A trim strip fills the opening in the front wall of a vacuum floor nozzle, where it is rubbed and knocked along skirting boards; 300,000 are needed a year. Measured from the middle of the opening's lower edge, the opening is 255 mm wide at the foot, 246.6 mm at the top and 17.3 mm high, with 4.3 mm upper corners, and its face leans back 3°. Behind it the sole has an upstand from 1.8 to 14 mm up, whose front face lies 2.5 mm back at its foot and 3.15 mm at its top; it is 3 mm thick at the foot and may be slotted from above, moving parts begin 5.9 mm back, and the housing comes down over everything last.

The strip has to sit flush, survive knocks and go in by hand before the housing closes. ABS, injection moulded, gives a tough face 2.3 mm thick that leans back 3° with the wall and leaves about 0.3 mm at the sides.

Five dovetail ribs on the back, 56 mm apart, drop into slots in the upstand. They hold the long strip against the upstand along its whole length without screws or glue, and the housing's opening then keeps it from rising. Each rib has a 1.4 mm neck and a 5 mm head at the top and narrows downward, so it finds its slot easily and leaves the mould along the same line. The heads end 5.5 mm back, short of the moving parts. The gate lies in the middle of the lower edge, out of sight.

The model, in CadQuery:

```python
"""Front strip. The middle of the opening's lower edge is at (0, 0, 1); y runs back and z up."""

import math
import cadquery as cq

HALF_WIDTH, SKIRT_Z, LEAN = 137.5, 1, 3
STRIP_X = 127.5
STRIP_TOP_X = 123
STRIP_H = 17
STRIP_T = 2.3
STRIP_LIFT = 0.8
STRIP_TOP = SKIRT_Z + STRIP_H - 0.2
FRONT = cq.Plane(origin=(0, 0, SKIRT_Z), xDir=(1, 0, 0), normal=(0, -1, math.tan(math.radians(LEAN))))
DOVETAIL_X, DOVETAIL = (-112, -56, 0, 56, 112), [(0.7, 2), (0.7, 3.3), (2.5, 4.8), (2.5, 7)]  # half width, y
SOLE_TOP = 2.8
UPSTAND = [(2.5, SOLE_TOP), (5.5, SOLE_TOP), (5.35, 15), (3.15, 15)]  # y, z


def strip_outline():
    return (
        cq.Sketch()
        .polygon([(-STRIP_X, -1), (STRIP_X, -1), (STRIP_TOP_X, STRIP_H), (-STRIP_TOP_X, STRIP_H), (-STRIP_X, -1)])
        .vertices(">Y")
        .fillet(4)
    )


def dovetail_outline(inset):
    """The outline of a rib, with every side moved inwards by the inset."""
    (neck, front), (_, flare_start), (tail, flare_end), (_, back) = DOVETAIL
    flare = math.atan2(flare_end - flare_start, tail - neck)
    shift = inset * (1 / math.cos(flare) - math.tan(flare))
    half = [
        (neck - inset, front + inset),
        (neck - inset, flare_start + shift),
        (tail - inset, flare_end + shift),
        (tail - inset, back - inset),
    ]
    return half + [(-x, y) for x, y in half[::-1]]


def dovetails():
    """Ribs behind the front strip, which drop into the sole's upstand."""
    height = STRIP_TOP + 1 - SOLE_TOP
    rib = (
        cq.Workplane("XY", origin=(0, 0, SOLE_TOP))
        .polyline(dovetail_outline(height * math.tan(math.radians(0.55))))
        .close()
        .workplane(offset=height)
        .polyline(dovetail_outline(0))
        .close()
        .loft(ruled=True)
    )
    ribs = cq.Workplane("XY")
    for x in DOVETAIL_X:
        ribs = ribs.add(rib.translate((x, 0, 0)))
    return ribs


back = UPSTAND[1][0]
envelope = (
    cq.Workplane(cq.Plane(origin=(0, (back - 1) / 2, STRIP_TOP), xDir=(1, 0, 0), normal=(0, 0, -1)))
    .rect(2 * HALF_WIDTH, back + 1)
    .extrude(STRIP_TOP - SKIRT_Z - STRIP_LIFT, taper=0.6)
)

strip = cq.Workplane(FRONT).placeSketch(strip_outline()).extrude(-STRIP_T)
for rib in dovetails().vals():
    strip = strip.union(cq.Workplane(obj=rib))

result = strip.intersect(envelope)
```
